The turret turns on a cleanroom arm's upright axis and carries its shoulder. 60 a year.

Origin on the shoulder axis (x), z up, mm.

- Below: a reducer output, Ø97, stands 2 above z −196, with twelve M5 threads on Ø72. A Ø106 face seal runs on its fixed housing. Cables rise through a Ø33 sleeve. A Ø10 stop pin hangs at x 88.
- Between the sides: the upper arm's hub, 116 wide, radius 81.
- Right: the shoulder reducer, flange Ø147 outward from x 70, twelve M5 on Ø132, body Ø115.
- Left: a bearing, Ø125 x 13, outer face at x −76.
- Motor: 80 square, 160 long, along x at y 38, z −132; its plate lies on x 105, held by three M5 screws at y −14, z −164; y −14, z −100; and y 66, z −78.
- Two buffers with M4 studs at y ±70 stop the upper arm; their carrier's underside is at z −86.

Covers close both sides, each with four M4 screws at y ±78, z −45 and y ±52, z −187. Peak torques: shoulder 433 N m, turning 320. Stay within 150 of the upright axis.

Two cheeks, a floor and a bridge make a box round the motor, and that shape wants a core. At 60 a year I sand-cast it in A356 and mill the seats.

The cheeks stand 122 apart, 3 mm clear of the hub on each side. The right one is a 9 mm wall under the reducer's flange. The left one is 15 mm round the bearing and leaves a shoulder behind it. Both pockets open outward, so reducer, belt and motor go in from the sides.

The bridge is 5 mm thick, and 4 mm over the motor; it ties the cheeks there and carries the buffers. Its Ø90 hole lets a cutter and a driver reach the twelve foot screws, whose 14 mm spot faces span 86.

The floor is 14 mm, with a 2 mm centring recess and the seal's groove, 3 x 1.8, beneath. The shoulder's peak pulls the worst foot screw with 4 x 433 / (12 x 0.072) = 2.0 kN.

CAD program (CadQuery, mm):

```python
"""Turret."""

import math
import cadquery as cq

PITCH = {2.5: 0.45, 3: 0.5, 4: 0.7, 5: 0.8, 6: 1, 8: 1.25, 12: 1.75, 22: 1.5}
CLEAR = {2.5: 2.9, 3: 3.4, 4: 4.5, 5: 5.5, 6: 6.6, 8: 9, 12: 13.5}
SLIP = 0.04
LEAD = 0.5
STOCK, DRAFT, PRINT = 2, 1.2, 20  # castings: machining stock, draft, length of core prints
PILOT = 2
CENTRE = [(0, 0)]


def ring(d, n, start=0):
    """n places on a circle of diameter d."""
    return [(d / 2 * math.cos(math.radians(start + 360 * k / n)), d / 2 * math.sin(math.radians(start + 360 * k / n))) for k in range(n)]


def pair(x, y):
    return [(-x, y), (x, y)]


def shifted(points, x, y):
    return [(u + x, v + y) for u, v in points]


class UNIT_32:
    """hollow unit 32, high-torque series, 100 to 1, 178 N m"""
    od, pcd, n, m, body = 147, 132, 12, 5, 115
    out_d, out_pcd, out_n, out_m = 97, 72, 12, 5


class SEAL_115:
    """an X-ring, and its groove in the link that a reducer turns"""
    mean, wide, deep = 106, 3, 1.8


class BELT_2:
    pitch, driven, driver, teeth = 5, 40, 30, 90


class BEARING_2:
    od, wide = 125, 13


def centres(belt):
    """Distance between the pulleys that a belt's length gives."""
    r1, r2 = (n * belt.pitch / math.tau for n in (belt.driven, belt.driver))
    c = belt.teeth * belt.pitch / 2
    for _ in range(30):
        a = math.asin((r1 - r2) / c)
        c = (belt.teeth * belt.pitch - math.pi * (r1 + r2) - 2 * a * (r1 - r2)) / (2 * math.cos(a))
    return c


STOP_R = 88
STOP_PIN = (10, 20)
TURRET_R, TURRET_X, TURRET_LOW, TURRET_GAP, TURRET_RIM = 90, 105, -196, 61, 8
TURRET_FLOOR, BRIDGE_Z, BRIDGE_WALL, BRIDGE_HOLE = -182, -86, 5, 90
TURRET_CORNER = 12  # the pockets' lower corners, which leave a land for the covers' gaskets
SPOT_D = 14
SPOT_Z = TURRET_FLOOR - 2
BUFFERS = [(0, -70), (0, 70)]
J2_SEAT = 70
J2_MOTOR = (38, -math.sqrt(centres(BELT_2) ** 2 - 38 ** 2))
J2_EARS = [(-52, -32), (-52, 32), (28, 54)]
SHOULDER_SCREWS = pair(78, -45) + pair(52, -187)
HUB_X = 58


class TRUNNION_2:
    """the stub that carries a link's left side in its support bearing"""
    long = 18


SLEEVES = {1: (33, 28, 95, 12), 4: (17, 14, 74, 6), 5: (12, 9, 55, 6), 6: (9, 7, 82, 6)}  # cable sleeves: outside, bore, length, seat


def at_x(x):
    """A workplane across x, drawn in y and z."""
    return cq.Workplane("YZ", origin=(x, 0, 0))


def at_z(z):
    return cq.Workplane("XY", origin=(0, 0, z))


def pads(plane, d, height, at=CENTRE):
    """Round bars on a plane; a negative height goes against its normal."""
    return plane.pushPoints(at).circle(d / 2).extrude(height)


def tapped(plane, m, depth, at=CENTRE):
    """Blind threads, drilled three pitches deeper."""
    drill = pads(plane, m - PITCH[m], depth + math.copysign(3 * PITCH[m], depth), at)
    return pads(plane, m, depth, at).union(drill)


def seat(plane, d, depth):
    """A bore that locates something, with its lead-in."""
    inward = plane.plane.zDir * math.copysign(1, depth)
    lead = cq.Solid.makeCone(d / 2 + LEAD, d / 2, LEAD, plane.plane.origin, inward)
    return pads(plane, d, depth).union(cq.Workplane(obj=lead))


def block(x, y, z):
    """A box between two values of x, of y and of z; one number stands for both sides of the middle."""
    spans = [v if isinstance(v, tuple) else (-v, v) for v in (x, y, z)]
    middle = tuple((a + b) / 2 for a, b in spans)
    return cq.Workplane("XY", origin=middle).box(*(abs(b - a) for a, b in spans))


def arch(plane, r, low, corner):
    """A round top over straight sides that run down to low."""
    return (
        plane.moveTo(-r, 0)
        .lineTo(-r, low + corner)
        .tangentArcPoint((corner, -corner))
        .lineTo(r - corner, low)
        .tangentArcPoint((corner, corner))
        .lineTo(r, 0)
        .threePointArc((0, r), (-r, 0))
        .close()
    )


def turret_skin():
    return (
        arch(at_x(0), TURRET_R, TURRET_LOW - 2 * STOCK - 1, 6)
        .extrude(TURRET_X + STOCK, taper=DRAFT)
        .faces(">X").edges().fillet(3)
        .mirror("YZ", union=True)
    )


def turret_rooms():
    side, web, roof = TURRET_R - TURRET_RIM, J2_SEAT + STOCK, BRIDGE_Z - BRIDGE_WALL
    out = TURRET_X + STOCK + PRINT
    motor_y = J2_MOTOR[0]
    # the pockets under the covers
    right_pocket, left_pocket = (
        arch(at_x(way * web), side - 1, TURRET_FLOOR, TURRET_CORNER).extrude(way * (out - web)) for way in (1, -1)
    )
    return (
        right_pocket.union(left_pocket)
        .cut(pads(at_x(-out), 13, 2 * out, SHOULDER_SCREWS[:2]))
        .cut(pads(at_x(0), 13, out, shifted(J2_EARS, *J2_MOTOR)))
        .cut(pads(at_x(0), BEARING_2.od + 14, -HUB_X - TRUNNION_2.long - STOCK))
        .union(block(TURRET_GAP, TURRET_R + PRINT, (BRIDGE_Z, BRIDGE_Z + 200)).edges("|Y").fillet(3))  # between the cheeks
        .union(block(TURRET_GAP, side, (TURRET_FLOOR, roof)).edges("|X").fillet(4))
        .union(block(web, (motor_y - 43, motor_y + 43), (TURRET_FLOOR, roof + 1)).edges("|X").fillet(4))  # for the motor
        .union(block((-web, 0), (-62, 18), (TURRET_FLOOR, roof)).edges("|X").fillet(4))  # for the cables
        .union(pads(at_z(roof), BRIDGE_HOLE, BRIDGE_WALL))
        .union(pads(at_x(0), UNIT_32.body - 2 * STOCK, out))
        .union(pads(at_x(0), BEARING_2.od - 4 - 2 * STOCK, -out))
    )


left = HUB_X + TRUNNION_2.long
turret = turret_skin().cut(turret_rooms()).intersect(block(TURRET_X, 2 * TURRET_R, (TURRET_LOW, 2 * TURRET_R)))

# Where a reducer's flange is screwed on
wall = J2_SEAT - TURRET_GAP
turret = (
    turret.cut(pads(at_x(J2_SEAT), UNIT_32.od + 2, TURRET_X))
    .cut(seat(at_x(J2_SEAT), UNIT_32.body, -wall - 1))
    .cut(pads(at_x(J2_SEAT), UNIT_32.m, -wall - 1, ring(UNIT_32.pcd, UNIT_32.n)))
)

# The support bearing's seat in a left cheek; the ring finds its own place in it and is bonded there.
turret = (
    turret.cut(pads(at_x(-left), BEARING_2.od + 16, -TURRET_X))
    .cut(seat(at_x(-left), BEARING_2.od + SLIP, BEARING_2.wide + LEAD))
    .cut(pads(at_x(-left), BEARING_2.od - 4, left - TURRET_GAP + 1))
)

# Where a link is centred on a reducer's output and screwed to it from inside, with its seal's groove.
floor = TURRET_FLOOR - TURRET_LOW
screws = ring(UNIT_32.out_pcd, UNIT_32.out_n)
groove = (
    at_z(TURRET_LOW)
    .circle((SEAL_115.mean + SEAL_115.wide) / 2)
    .circle((SEAL_115.mean - SEAL_115.wide) / 2)
    .extrude(SEAL_115.deep)
)
turret = (
    turret.cut(seat(at_z(TURRET_LOW), UNIT_32.out_d, PILOT))
    .cut(groove)
    .cut(pads(at_z(TURRET_LOW), SLEEVES[1][0], floor + 1))
    .cut(pads(at_z(TURRET_LOW), CLEAR[UNIT_32.out_m], floor + 1, screws))
    .cut(pads(at_z(SPOT_Z), SPOT_D, TURRET_FLOOR - SPOT_Z, screws))
    .cut(pads(at_z(TURRET_LOW), STOP_PIN[0], floor, [(STOP_R, 0)]))
)

turret = turret.cut(tapped(at_x(TURRET_X), 5, -10, shifted(J2_EARS, *J2_MOTOR)))
for way in (1, -1):
    turret = turret.cut(tapped(at_x(way * TURRET_X), 4, -way * 10, SHOULDER_SCREWS))
turret = turret.cut(pads(at_z(BRIDGE_Z), 4, -BRIDGE_WALL, BUFFERS))

result = turret
```
